- A pair of these carries the foot of a hoist's lifting ram on its mast. 200 a year.
- Datum: the ram's foot pin, 12 mm in diameter, which lies across the mast.
- The mast is a 50 mm square steel tube, whose face is 55 mm from the pin.
- The ram's eye is 32 mm wide and needs 0.5 mm each side.
- The ram's gearbox, 66 mm wide, begins 23 mm above the pin and swings a few degrees with the ram.
- Load: 10 kN for the pair, down the mast, within 8° of its line.
- The pin is a shoulder screw, sold in lengths that go up in steps of 5 mm.

Two flat plates are all this needs: laser-cut S355, welded on edge to the mast. With 33 mm between them, a thickness of 6 mm brings the pair to 45 mm, a stock shoulder length.

The ram presses down at 55 mm from the weld, so each plate's foot sees 5 kN × 55 mm = 275 N m. I make the foot 85 mm long, which keeps the bending there to 38 MPa. It reaches 70 mm below the pin but only 15 above, because the gearbox passes close over the top.

The eye has a 15 mm radius. Pin pressure is 5 kN / (12 × 6) = 69 MPa. Welding pulls plates out of line, so the pin holes are drilled and reamed through both once they are on the mast.

The model, in build123d:

```python
"""Mast lug."""

import math
from functools import cache
from build123d import *

MAST_TUBE = (50, 50, 4, 6)
LUG_T = 6
RAM_FOOT_AT = (-80, 595)
HOIST_PIN = 12


def facing(origin, z_dir, x_dir=None):
    return Plane(origin=origin, x_dir=x_dir, z_dir=z_dir)


X, Y, Z = Vector(1, 0, 0), Vector(0, 1, 0), Vector(0, 0, 1)


def outline(*corners):
    """A face whose edge runs anticlockwise round circles (u, v, r); r = 0 is a sharp corner and r < 0 a hollow one."""
    if len(corners) == 1:
        return Face(Wire.make_circle(corners[0][2], Plane(corners[0][:2])))
    normals = [math.atan2(b[1] - a[1], b[0] - a[0]) - math.acos((a[2] - b[2]) / math.dist(a[:2], b[:2])) for a, b in zip(corners, corners[1:] + corners[:1])]
    on = lambda c, t: Vector(c[0] + c[2] * math.cos(t), c[1] + c[2] * math.sin(t))
    edges = []
    for k, c in enumerate(corners):
        come, go = normals[k - 1], normals[k]
        sweep_ = math.copysign(1, c[2]) * ((math.copysign(1, c[2]) * (go - come)) % math.tau)
        if c[2] and 1e-6 < abs(sweep_) < math.tau - 1e-6:
            edges.append(Edge.make_three_point_arc(on(c, come), on(c, come + sweep_ / 2), on(c, go)))
        edges.append(Edge.make_line(on(c, go), on(corners[(k + 1) % len(corners)], go)))
    return Face(Wire(edges))


def slab(axis, start, end, *corners, mode=Mode.ADD):
    """Extrudes an outline along x (drawn in y, z), y (in x, z) or z (in x, y) from start to end."""
    plane, way = {"x": (Plane.YZ.offset(start), X), "y": (Plane.XZ.offset(-start), Y), "z": (Plane.XY.offset(start), Z)}[axis]
    extrude(plane * outline(*corners), amount=end - start, dir=way, mode=mode)


def bore(places, *steps):
    """Stepped holes (diameter, depth), each from the face at its place, whose z points out of the metal."""
    profile = [(0, 0), *(p for k, (d, depth) in enumerate(steps) for p in ((d / 2, -steps[k - 1][1] if k else 0), (d / 2, -depth))), (0, -steps[-1][1])]
    tool = Solid.revolve(Face(Wire.make_polygon([(r, 0, z) for r, z in profile])), 360, Axis.Z)
    add([tool.moved(place) for place in places], mode=Mode.SUBTRACT)


def on_z(z, spots, way=1):
    return [facing((x, y, z), Z * way, X).location for x, y in spots]


def lug(reach, behind, ahead):
    """Its pin is the origin, x runs up the mast, and its foot lies reach away along -y."""
    with BuildPart() as plate:
        slab("z", -LUG_T / 2, LUG_T / 2, (-behind, -reach, 0), (ahead, -reach, 0), (0, 0, 15))
        bore(on_z(LUG_T / 2, [(0, 0)]), (HOIST_PIN, LUG_T))
    return plate.part


@cache
def make_mast_lug():
    return lug(-RAM_FOOT_AT[0] - MAST_TUBE[1] / 2, 70, 15)


result = make_mast_lug()
```
